Where two live 230 V strips leave a hotplate's heater, something must insulate and guide them past earthed sheet metal at several hundred degrees. From the upper face of the tray floor, the mica over it is 13.3 mm up, a pressure plate with a 27.5 x 12.5 mm window has its top 10.3 mm up, the tray floor and a shield 7 mm down both have 21 x 12 mm oblong holes, and a 24 x 15 mm collar in the plastic deck begins 17.2 mm down. The strips are 4.8 x 0.8 mm, stand 5 mm either side of the middle along the holes' length, and have feet in the mica that reach outward to 10.6 mm; 20,000 pieces a year.

Steatite insulates at this heat and can be dry-pressed and fired cheaply, provided the form is plain along the pressing axis. So the piece is two oblongs with two straight slots.

The head, 26 x 11 mm, is longer than the tray's hole and stands on its floor. It ends 0.2 mm under the mica, so the piece is trapped without any fastener. It also covers the live feet from below and rises 2.8 mm above the pressure plate, which leaves more than 4 mm of surface between foot and earthed metal.

The neck, 20 x 11 mm, has 0.5 mm of play all round in the holes. It reaches 18.9 mm below the tray floor, 1.7 mm into the deck's collar, so no live strip is exposed between tray and deck. Slots of 5.4 x 1.4 mm give the strips 0.3 mm on every side, for the scatter of firing. The end edges are chamfered by 0.3 mm.

The model, in FreeCAD:

```python
"""Terminal bush."""

import FreeCAD as App
import Part
from FreeCAD import Vector

TOP = 105
PLATE_T = 4
NUT_T = 3.2
WASHER_T = 1.2
DISC_FITTED = 0.7
TOP_MICA_T = 0.5
LOW_MICA_T = 1
FOIL_T = 0.05
HEATER_PAD_T = 3
PRESSURE_T = 2
BEAD_L = NUT_T  # height of the ceramic beads that stand on the tray floor
PIN_L = 52
PIN_PITCH = 10
BUSH_L, BUSH_HEAD, BUSH_NECK, BUSH_SLOT, BUSH_PLAY = 32, (26, 11), (20, 11), (5.4, 1.4), 0.2
CEILING = TOP - PLATE_T
TRACK_Z = CEILING - TOP_MICA_T - FOIL_T
LOW_MICA_Z = TRACK_Z - LOW_MICA_T
PRESSURE_Z = LOW_MICA_Z - HEATER_PAD_T - PRESSURE_T
BOSS_END = PRESSURE_Z - DISC_FITTED
TRAY_FLOOR = BOSS_END - WASHER_T - NUT_T - BEAD_L


def oblong(length, width, bottom, top):
    """Round-ended block, long along y."""
    r = width / 2
    y = length / 2 - r
    wire = Part.Wire([
        Part.LineSegment(Vector(r, -y, bottom), Vector(r, y, bottom)).toShape(),
        Part.Arc(Vector(r, y, bottom), Vector(0, y + r, bottom), Vector(-r, y, bottom)).toShape(),
        Part.LineSegment(Vector(-r, y, bottom), Vector(-r, -y, bottom)).toShape(),
        Part.Arc(Vector(-r, -y, bottom), Vector(0, -y - r, bottom), Vector(r, -y, bottom)).toShape(),
    ])
    return Part.Face(wire).extrude(Vector(0, 0, top - bottom))


head_end = LOW_MICA_Z - BUSH_PLAY - TRAY_FLOOR
neck_end = head_end - BUSH_L

bush = oblong(*BUSH_HEAD, 0, head_end).fuse(oblong(*BUSH_NECK, neck_end, 0)).removeSplitter()
if bush.ShapeType != "Solid":
    bush = bush.Solids[0]

end_edges = [e for e in bush.Edges
             if min(abs(e.CenterOfMass.z - head_end), abs(e.CenterOfMass.z - neck_end)) < 1e-4]
bush = bush.makeChamfer(0.3, end_edges)

slot_x, slot_y = BUSH_SLOT
for y in (-PIN_PITCH / 2, PIN_PITCH / 2):
    slot = Part.makeBox(slot_x, slot_y, 2 * PIN_L, Vector(-slot_x / 2, y - slot_y / 2, -PIN_L))
    slot = slot.makeFillet(0.3, [e for e in slot.Edges if e.Length > PIN_L])
    bush = bush.cut(slot)

result = bush
Part.show(result)
```
